Design the sealed body for a pool robot's motors and control board: IP68, 2 m deep, chlorine, 30,000 a year. A flat cover with a 3 mm O-ring closes it from below; its outline is yours.

Datum: pump axis; x across, y rearward, z up from the cover's sealing face.
- Two gearmotors, 36 across and 96.5 long, in line at y 21, z 39, faces at x ±103. A mount closes each port at x ±106.5: 40.2 spigot, 42 × 2.5 ring, four screws on a 55 circle.
- Pump motor, upright, 63 × 90, face at z 149. Its face has a boss 25 × 2.5. A 1.5 plate on that face takes screws at x ±37.5, and carries four M4 pan heads, 3.1 high, on a 40 circle. Its 8 mm shaft needs seals 8 × 16 × 5 and 8 × 18 × 5.
- Pump duct: four feet at z 170, with screws on a 54 circle; its ring starts at z 173. No 12 mm finger may reach the propeller below it.
- Board: 120 × 72.
- Cable socket: M16, x −66, y −16, on top.
- Chassis bosses: 7.8 across, x ±60, y −59 and 87, z 0.
- Filter basket: it is lowered in ahead of the housing, which guides it. Its back leans from y −56 at z 39 to y −46 at z 199.

I make it one PP-GF30 moulding, a box 187 × 104 with a tower for the pump. One core from below forms the whole dry room, and two slides form the ports, so the only openings are the cover, ports, shaft and socket.

Walls are 3.5 thick. No motor screw goes through them: the pump's plate is screwed up into blind bosses in the tower's roof. In each port, eight ribs carry the gearbox, and their ends are the shoulder for its plate.

The two pump seals sit in a stepped pocket, smaller one first, with a 2 mm grease chamber between them.

Water reaches the propeller between 24 upright ribs on the tower. Their gaps are at most 7.6 mm, which stops the finger.

Sixteen blind screw bosses spread the pressure on the O-ring. Four feet take the chassis bosses. The front two have cups, one round and one lengthened, which locate the block without forcing it. Two upright ribs on the front, at x ±14, guide the basket.

The part in CadQuery (millimetres):

```python
"""Motor housing, drawn in the robot's coordinates: the brief's datum lies at y = 84, z = 31."""

import math
import cadquery as cq

DRAFT = 0.6  # degrees, on deep walls and bosses
SLOPE = math.tan(math.radians(DRAFT))
UP, DOWN = (0, 0, 1), (0, 0, -1)
SIDES = (1, -1)  # left, right
PILOT = 3.1
CLEAR = 4.4
SLIM_BOSS = 7.8
SMALL_PILOT = 2.3
SMALL_BOSS = 6.6
AXLE_Y, AXLE_Z = 144, 70
MODULE = 1.5
RING_TEETH = 70
PINION_TEETH = 18
MESH_R = MODULE * (RING_TEETH - PINION_TEETH) / 2
DRIVE_Y, DRIVE_Z = AXLE_Y - MESH_R, AXLE_Z
PUMP_Y = 84
GUIDE_Y = (-105, 29.4)
GUIDE_Z = 92
BLOCK_HALF, BLOCK_Y, BLOCK_Z, BLOCK_WALL, BLOCK_FLANGE = 93.5, (46, 150), (31, 106), 3.5, 4
COVER_SCREWS = [(x, y) for x in range(-80, 81, 40) for y in (39, 157)] + [(s * 100.5, DRIVE_Y + y) for s in SIDES for y in (-37, 0, 37)]
BLOCK_ROUND = 1.8  # inside corners of its walls
BLOCK_SCREWS, BLOCK_CUP = [(s * 60, y) for s in SIDES for y in (25, 171)], 2.5
PORT_X = 103
PORT_FACE = 3.5
PORT_R = 20.2
PORT_SCREW_R = 27.5
GEARBOX_D = 36
PUMP_D = 63
PUMP_BOSS = 25
PUMP_PCD = 40
PUMP_FACE_Z = 180
MOTOR_PLATE_T, TOWER_SCREW_X = 1.5, 37.5  # each motor is screwed to a plate on the dry side, so that no screw passes through the wall
TOWER_TOP = PUMP_FACE_Z + MOTOR_PLATE_T + 4
BOSS_H = 2.5
SEAL_ODS = (16, 18)
SEAL_W = 5
SEAL_LAND = 2.5
GREASE_GAP = 2
PLUG_AT = (-66, 68)
DUCT_Z = (201, 246)
DUCT_SCREW_R = 27
GUARD_RIBS = 24


def polar(r, degrees):
    return r * math.cos(math.radians(degrees)), r * math.sin(math.radians(degrees))


def level(z):
    return cq.Plane.named("XY", (0, 0, z))


def across(x):
    """The side-view plane at x: its coordinates are y and z."""
    return cq.Plane.named("YZ", (x, 0, 0))


def oblong(x0, x1, y0, y1, r, plane, inset=0):
    """A rectangle with round corners, made smaller all round by inset."""
    wire = (
        cq.Workplane(plane)
        .center((x0 + x1) / 2, (y0 + y1) / 2)
        .rect(abs(x1 - x0) - 2 * inset, abs(y1 - y0) - 2 * inset)
        .val()
    )
    return wire.fillet2D(r - inset, wire.Vertices()) if r else wire


def tapered(*sections):
    """The solid that runs straight from each section to the next."""
    return cq.Solid.makeLoft(list(sections), True)


def rod(at, way, d, long):
    return cq.Solid.makeCylinder(d / 2, long, cq.Vector(at), cq.Vector(way))


def post(tip, way, d, long):
    """A drafted boss: d across at its tip, and wider toward its root, which lies along way."""
    return cq.Solid.makeCone(d / 2, d / 2 + long * SLOPE, long, cq.Vector(tip), cq.Vector(way))


def pilot(mouth, way, d, deep):
    """A drafted hole for a thread-forming screw, with its lead-in."""
    r = d / 2 + 0.07
    hole = spun([(0, 0), (r + 0.45, 0), (r, 0.6), (r - deep * SLOPE * 0.9, deep), (0, deep)])
    return hole.moved(cq.Location(cq.Plane(mouth, normal=way)))


def spun(points):
    """The solid of revolution about z of an outline in radius and height."""
    return cq.Workplane("XZ").polyline(points).close().revolve(360, (0, 0, 0), (0, 1, 0)).val()


def rib(a, b, z0, z1, thick):
    """A drafted rib from a to b in plan, with its root at z0 and its tip, of that thickness, at z1."""
    along = cq.Vector(b[0] - a[0], b[1] - a[1], 0)
    root, tip = [cq.Plane((*a, z), along, UP) for z in (z0, z1)]
    return tapered(
        oblong(0, along.Length, -thick / 2, thick / 2, 0, root, -abs(z1 - z0) * SLOPE),
        oblong(0, along.Length, -thick / 2, thick / 2, 0, tip),
    )


def around(shape, count, start=0):
    return [shape.moved(cq.Location((0, 0, 0), (0, 0, 1), start + 360 * k / count)) for k in range(count)]


def group(shapes):
    return cq.Workplane("XY").newObject(list(shapes))


def both_sides(*shapes):
    return group([*shapes, *(s.mirror("YZ") for s in shapes)])


def block_plan(z, inset=0):
    return oblong(-BLOCK_HALF, BLOCK_HALF, *BLOCK_Y, 12, level(z), inset)


def block_room(wall=BLOCK_WALL):
    """The housing with its tower, less wall all round. The tower has a lobe each side for the screws of the pump's plate."""
    (low, high), r, lobe = BLOCK_Z, PUMP_D / 2 + 0.5 + BLOCK_WALL - wall, 5 + BLOCK_WALL - wall
    top = TOWER_TOP - wall * 4 / BLOCK_WALL
    box = tapered(block_plan(low - bool(wall), wall), block_plan(high - wall, wall + 0.8))
    lobes = tapered(*(
        oblong(-TOWER_SCREW_X - lobe, TOWER_SCREW_X + lobe, PUMP_Y - lobe, PUMP_Y + lobe, lobe - 0.5, level(z), (z - top) * SLOPE)
        for z in (high - 6, top)
    ))
    return (
        cq.Workplane(obj=box)
        .faces(">Z").edges().fillet(BLOCK_ROUND + (0 if wall else 1))
        .union(post((0, PUMP_Y, top), DOWN, 2 * r, top - high + 6))
        .union(lobes)
    )


def port_screws():
    return [polar(PORT_SCREW_R, a) for a in (45, 135, 225, 315)]


def duct_screws():
    return [polar(DUCT_SCREW_R, a) for a in (0, 90, 180, 270)]


def face_screws(circle):
    return [polar(circle / 2, a) for a in (45, 135, 225, 315)]


def seal_pocket(z, gap=0):
    """The stepped seat of two lip seals, from z up: each has a shoulder, a straight H8 land and a lead-in."""
    (inner, outer), step = (d / 2 for d in SEAL_ODS), z + SEAL_W + gap
    seat = lambda r, low: [(r, low), (r, low + SEAL_LAND), (r + 0.04, low + SEAL_W - 0.6)]
    return spun([(0, z - 8), (5, z - 8), (5, z), *seat(inner, z), (inner + 0.3, step), *seat(outer, step), (outer + 0.4, step + SEAL_W + 0.8), (outer + 0.4, step + SEAL_W + 2), (0, step + SEAL_W + 2)])


def port_bore():
    """The left port: eight ribs carry the gearbox, and their ends are the shoulder for its plate."""
    bore = post((0, 0, -16), UP, 2 * PORT_R - 0.3, 16 + PORT_FACE).fuse(
        cq.Solid.makeCone(PORT_R - 0.1, PORT_R + 0.35, 0.5, cq.Vector(0, 0, PORT_FACE - 0.5), cq.Vector(UP))
    )
    land = tapered(
        oblong(GEARBOX_D / 2 + 0.03, PORT_R + 1, -1.3, 1.3, 0, level(-17)),
        oblong(GEARBOX_D / 2 + 0.2, PORT_R + 1, -1.1, 1.1, 0, level(-0.6)),
        oblong(GEARBOX_D / 2 + 0.6, PORT_R + 1, -1.1, 1.1, 0, level(0)),
    )
    return bore.cut(*around(land, 8)).moved(cq.Location(cq.Plane.named("YZ", (PORT_X, DRIVE_Y, DRIVE_Z))))


def guide(points, x, thick):
    """A drafted rib that leads the basket down onto its seat: an outline on the side-view plane at x, thinnest at its top."""
    low, high = min(p[1] for p in points), max(p[1] for p in points)
    wedge = tapered(*(oblong(x - thick / 2, x + thick / 2, -200, 200, 0, level(z), (z - high) * SLOPE) for z in (low - 1, high + 1)))
    return cq.Workplane(across(x - 5)).polyline(points).close().extrude(10).intersect(cq.Workplane(obj=wedge)).val()


(low, high), back, face = BLOCK_Z, (-1, 0, 0), PORT_X + PORT_FACE
roof, tower_r = PUMP_FACE_Z + MOTOR_PLATE_T, PUMP_D / 2 + BLOCK_WALL

# the walls on their flange, with a round in the corner between them
foot = low + BLOCK_FLANGE
housing = (
    block_room(0)
    .union(tapered(block_plan(low, -12), block_plan(foot, -11.9)))
    .edges(cq.selectors.BoxSelector((-BLOCK_HALF - 0.5, BLOCK_Y[0] - 0.5, foot - 0.01), (BLOCK_HALF + 0.5, BLOCK_Y[1] + 0.5, foot + 0.01)))
    .fillet(BLOCK_ROUND)
)

ears = [(x - 7, x + 7, y + math.copysign(14, PUMP_Y - y), y - math.copysign(6, PUMP_Y - y)) for x, y in BLOCK_SCREWS]
housing = housing.union(group(tapered(oblong(*ear, 5, level(low)), oblong(*ear, 5, level(foot), 0.1)) for ear in ears))
for (x, y), play in zip(BLOCK_SCREWS[::2], (0, 0.3)):  # a round and a long cup locate it on the chassis's front bosses
    cup = lambda z, r: oblong(x - r - play, x + r + play, y - r, y + r, r - 0.05, level(z))
    socket = tapered(cup(low - BLOCK_CUP - 0.1, SLIM_BOSS / 2 + 0.7), cup(low - 1.5, SLIM_BOSS / 2 + 0.08), cup(low, SLIM_BOSS / 2 + 0.05))
    housing = housing.union(cq.Workplane(obj=tapered(cup(low - BLOCK_CUP, 5.7), cup(low + 1, 5.8))).cut(cq.Workplane(obj=socket)))
housing = housing.union(group(post((x, y, low + 13), DOWN, SLIM_BOSS, 10) for x, y in COVER_SCREWS if y != DRIVE_Y))

x, _ = max(COVER_SCREWS)
under_port = tapered(*(
    oblong(DRIVE_Y - half, DRIVE_Y + half, low + 3, low + 9 + half, 0, across(at))
    for at, half in ((BLOCK_HALF - 1, 3.5), (x + 3.5, 3.35))
))
housing = housing.union(both_sides(under_port))  # the boss under each port
port = post((face, DRIVE_Y, DRIVE_Z), back, 2 * PORT_R + 8, 15.5).fuse(
    *[post((face, DRIVE_Y + y, DRIVE_Z + z), back, SMALL_BOSS + 0.8, 15.5) for y, z in port_screws()]
)
housing = housing.union(both_sides(port))
housing = housing.union(both_sides(guide([(GUIDE_Y[1], low), (GUIDE_Y[1] + 0.7, GUIDE_Z), (PUMP_Y - 31, 140), (PUMP_Y - 31, low)], 14, 1.4)))

seal_top = TOWER_TOP + 2 * SEAL_W + GREASE_GAP + 0.8
housing = housing.union(post((0, PUMP_Y, seal_top), DOWN, SEAL_ODS[1] + 5, seal_top - TOWER_TOP + 1))
housing = housing.union(group(post((x, PUMP_Y + y, TOWER_TOP + 2), DOWN, 13, 3) for x, y in face_screws(PUMP_PCD)))  # over the heads of the motor's screws
housing = housing.union(group(post((s * TOWER_SCREW_X, PUMP_Y, roof + 11.5), DOWN, SLIM_BOSS, 9) for s in SIDES))
housing = housing.union(group(post((x, PUMP_Y + y, DUCT_Z[0]), DOWN, SMALL_BOSS, DUCT_Z[0] - TOWER_TOP + 1) for x, y in duct_screws()))
ribs = []
for k in range(GUARD_RIBS):  # slots under 8 mm keep fingers from the propeller
    (x0, y0), (x1, y1), under_foot = polar(DUCT_SCREW_R + 2.2, 360 * k / GUARD_RIBS), polar(tower_r, 360 * k / GUARD_RIBS), k % (GUARD_RIBS // 4) == 0
    ribs.append(rib((x0, PUMP_Y + y0), (x1, PUMP_Y + y1), TOWER_TOP - 0.5, DUCT_Z[0] + (-0.2 if under_foot else 2.8), 1.6))
housing = housing.union(group(ribs))

housing = housing.cut(block_room())
housing = housing.cut(both_sides(port_bore(), *[pilot((face, DRIVE_Y + y, DRIVE_Z + z), back, SMALL_PILOT, 12) for y, z in port_screws()]))
housing = housing.cut(group([seal_pocket(TOWER_TOP, GREASE_GAP).moved(cq.Location((0, PUMP_Y, 0)))]))
housing = housing.cut(group([rod((0, PUMP_Y, PUMP_FACE_Z), UP, PUMP_BOSS + 0.2, BOSS_H + 0.2)]))
housing = housing.cut(group([post((x, PUMP_Y + y, roof + 3.4), DOWN, 8.6, 4) for x, y in face_screws(PUMP_PCD)] + [pilot((s * TOWER_SCREW_X, PUMP_Y, roof), UP, PILOT, 9) for s in SIDES]))
housing = housing.cut(group(pilot((x, PUMP_Y + y, DUCT_Z[0]), DOWN, SMALL_PILOT, 14) for x, y in duct_screws()))
housing = housing.cut(group([pilot((x, y, low), UP, PILOT, 10.5) for x, y in COVER_SCREWS] + [rod((x, y, low - 1), UP, CLEAR, 6) for x, y in BLOCK_SCREWS]))
housing = housing.cut(group([rod((*PLUG_AT, high - 5), UP, 16.2, 6)]))  # M16 panel socket

result = housing
```
